- Holds a gearmotor in the port of a watertight box, on the dry side of the seal.
- Datum: the motor's axis and front face. The motor is 42 mm in diameter, has a case of zinc-plated steel and weighs 0.55 kg, with a 21.9 mm pilot and four M3 threads, 8 mm deep, on a 36 mm circle.
- The port is 43 mm in diameter; the motor passes it and must then hang on its edge.
- A moulded carrier clamps the plate against the box. It can be recessed for it, up to 50 mm in diameter and 2 mm deep; an O-ring lies outside that. Beyond the plate it has a pocket for each screw's head, 5.9 mm in diameter and 2.7 mm deep; the heads are 5.6 mm in diameter and 2.4 mm high.
- Screws: M3 × 8, stainless 316, as is the motor's shaft.
- Motor torque up to 1.4 N m.
- Damp air, and salt water if a seal should weep.
- 80,000 a year.

Screwing the motor straight to a plastic carrier would leave its screws pulling on plastic that creeps. A steel plate between the two takes them instead, and the carrier only has to clamp it and keep it from turning. A round disc could slip under the motor's torque, so the screws' heads stand in the carrier's pockets and key it there.

It is a plain disc of 48 mm, which laps the port's edge by 2.5 mm all round and stays inside the O-ring. It has a 22 mm hole for the pilot and four of 3.2 mm for the screws.

At 1.5 mm thickness the M3 × 8 screws reach 6.5 mm into the motor and do not bottom in its 8 mm threads. The torque is only 1.4 / 0.018 / 4 = 19 N a screw.

I choose 316 because screws and shaft are of the same steel, so a weeping seal sets up no galvanic pair between them and the plate. The motor's zinc-plated face does make a pair with all three, and would corrode if salt water stood there. The disc is flat, so one compound die pierces and blanks it in a stroke. At least 4.4 mm is left beside every hole, almost three times the thickness.

The part in build123d (millimetres):

```python
"""Motor plate. The gearmotor is screwed to it on the dry side. It lies shut in between carrier and box, and the screws' heads key it in the carrier."""

import math
from build123d import *

ADD = Mode.ADD
CUT = Mode.SUBTRACT
GEARMOTOR_PCD = 36
PILOT_D = 22
PLATE_D = 48
PLATE_THICK = 1.5


def tan(degrees):
    return math.tan(math.radians(degrees))


def polar(r, degrees, u=0, v=0):
    return u + r * math.cos(math.radians(degrees)), v + r * math.sin(math.radians(degrees))


def circles(places, d):
    return [(u, v, d) for u, v in places]


def sketch(shape, inset=0):
    """The shape as a face, its edges moved in by inset."""
    if isinstance(shape, tuple):
        return Face(Wire.make_circle(shape[2] / 2 - inset, Plane((*shape[:2], 0))))
    if sum(a[0] * b[1] - a[1] * b[0] for a, b in zip(shape, [*shape[1:], shape[0]])) < 0:
        shape = shape[::-1]
    points, corners = [Vector(*c[:2]) for c in shape], []
    for k, c in enumerate(shape):
        into, out = (points[k] - points[k - 1]).normalized(), (points[(k + 1) % len(shape)] - points[k]).normalized()
        turn = math.atan2(into.cross(out).Z, into.dot(out))
        left = Vector(-into.Y - out.Y, into.X + out.X).normalized()
        at = points[k] + left * (inset / math.cos(turn / 2))
        r = max(c[2] - inset * math.copysign(1, turn), 0.2) if len(c) > 2 and c[2] else 0
        reach = r * math.tan(abs(turn) / 2)
        corners.append((at - into * reach, at + left * math.copysign(r / math.cos(turn / 2) - r, turn), at + out * reach, r))
    edges = []
    for (a, middle, b, r), following in zip(corners, [*corners[1:], corners[0]]):
        edges += [Edge.make_three_point_arc(a, middle, b)] if r else []
        edges += [Edge.make_line(b, following[0])] if (b - following[0]).length > 1e-6 else []
    return Face(Wire(edges))


def plane(axis, at):
    """The sketch plane across an axis: u, v are y, z across x; x, z across y; x, y across z."""
    return {"x": Plane.YZ.offset(at), "y": Plane.XZ.offset(-at), "z": Plane.XY.offset(at)}[axis]


def prisms(axis, start, end, *shapes, draft=0, inset=0):
    """Each shape from start to end along the axis; it narrows toward the end by the draft."""
    less, way = abs(end - start) * tan(draft), Vector(*(float(axis == a) for a in "xyz")) * (end - start)
    if not draft:
        return [Solid.extrude(plane(axis, start) * sketch(s, inset), way) for s in shapes]
    return [Solid.make_cone(s[2] / 2 - inset, s[2] / 2 - inset - less, way.length, Plane(plane(axis, start).from_local_coords(s[:2]), z_dir=way)) if isinstance(s, tuple)
            else Solid.make_loft([(plane(axis, at) * sketch(s, i)).outer_wire() for at, i in ((start, inset), (end, inset + less))], ruled=True) for s in shapes]


def pad(axis, start, end, *shapes, draft=0, inset=0, mode=ADD):
    add(prisms(axis, start, end, *shapes, draft=draft, inset=inset), mode=mode)


def pocket(axis, start, end, *shapes, draft=0, inset=0):
    pad(axis, start, end, *shapes, draft=draft, inset=inset, mode=CUT)


GEARMOTOR_SCREWS = [polar(GEARMOTOR_PCD / 2, 45 + 90 * k) for k in range(4)]

with BuildPart() as part:
    pad("z", 0, PLATE_THICK, (0, 0, PLATE_D))
    pocket("z", 0, PLATE_THICK, (0, 0, PILOT_D), *circles(GEARMOTOR_SCREWS, 3.2))

result = part.part
```
